A toy's infrared remote takes two AA cells side by side, and each needs a contact at its plus end: 200,000 a year. Heights count from the remote's seam.

- Cell axis at −3.9 mm. The cell's pip is 5.1 mm across and 1.2 high; a spring at the far end pushes with 3 to 5 N.
- The contact is dropped from above into a groove on the end wall, 9.1 mm wide and 0.35 deep, down to −10.5. Two lips, 7 mm apart, hold it there and stand 1.4 mm off the wall.
- The groove's top and the bay's side wall are at 0.2.
- Circuit board: underside at 4.6, 1 mm thick, with a plated slot, 2.8 × 0.6 mm, that runs along the end wall, centred 0.15 mm off it and 10.5 mm to the left of the cell's axis as seen from the cell.
- A cell put in backward must make no contact.
- 60 mA pulses; it must take solder.

A flat blank is enough, since the groove holds it and the slot lies in the same plane. I stamp it from 0.3 mm DC01 steel strip and plate it with nickel, which resists rust and takes solder.

The plate is 9 mm wide and fills the groove down to its foot. An arm 3 mm high runs to the left, rests on the side wall at 0.2 mm, and carries a 2 mm tab. The tab's shoulders stop under the board, and its tip stands 1.5 mm proud for soldering.

A dimple at the cell's axis, 3 mm across its top and 0.7 mm high, brings the contact face to 1.0 mm from the wall. The lips reach 1.4 mm. So the pip enters between them and touches, while the flat end of a reversed cell rests on the lips, 0.4 mm short of the dimple.

The dimple is pressed before the outline is blanked, while the strip still holds the metal.

CAD program (CadQuery, mm):

```python
"""Plus contact. Its dimple reaches between the lips to the cell's pip."""

import cadquery as cq

BOARD_T = 1.2
AA_D = 14.3
AA_PITCH = 15
REMOTE_BOARD_Z = 4.6
REMOTE_BOARD_T = 1
CONTACT_T = 0.3
CONTACT_W, CONTACT_FOOT, CONTACT_ARM, CONTACT_CORNER, DIMPLE = 9, -10.5, (0.2, 3.2), 0.3, (3, 0.7)
TAB_Y = 18
TAB_W = 2
TAB_SHOULDERS = 4.4
TAB_PROUD = 1.5


def mirrored(half):
    """The corners of a symmetric outline, from those on its +x side."""
    return [*half, *((-x, *rest) for x, *rest in half[::-1] if x)]


def flipped(points):
    return [(-x, *rest) for x, *rest in points]


AA_Z = REMOTE_BOARD_Z - BOARD_T - AA_D / 2 - 0.15
KEYPAD_Z = REMOTE_BOARD_Z + REMOTE_BOARD_T


def contact_corners():
    """A contact lying flat, y upward: its plate, its arm, and the tab whose shoulders lie under the board."""
    x, (under, over), tip = TAB_Y - AA_PITCH / 2, CONTACT_ARM, KEYPAD_Z + TAB_PROUD
    tab = ((TAB_SHOULDERS / 2, REMOTE_BOARD_Z), (TAB_W / 2, REMOTE_BOARD_Z), (TAB_W / 2, tip))
    return [(-CONTACT_W / 2, over), (-CONTACT_W / 2, CONTACT_FOOT), (CONTACT_W / 2, CONTACT_FOOT), (CONTACT_W / 2, under), (x + TAB_SHOULDERS / 2, under),
            *((x + u, v) for u, v in mirrored(tab)), (x - TAB_SHOULDERS / 2, over)]


r, height = DIMPLE[0] / 2, DIMPLE[1]
dimple = (
    cq.Workplane("XZ")
    .polyline([(0, 0), (r + height, 0), (r, height), (0, height)])
    .close()
    .revolve(360, (0, 0, 0), (0, 1, 0))
)
contact = (
    cq.Workplane("XY")
    .polyline(flipped(contact_corners()))
    .close()
    .extrude(CONTACT_T)
    .edges("|Z")
    .fillet(CONTACT_CORNER)
    .union(dimple.translate((0, AA_Z, CONTACT_T)))
    .cut(dimple.translate((0, AA_Z, 0)))
)

result = contact
```
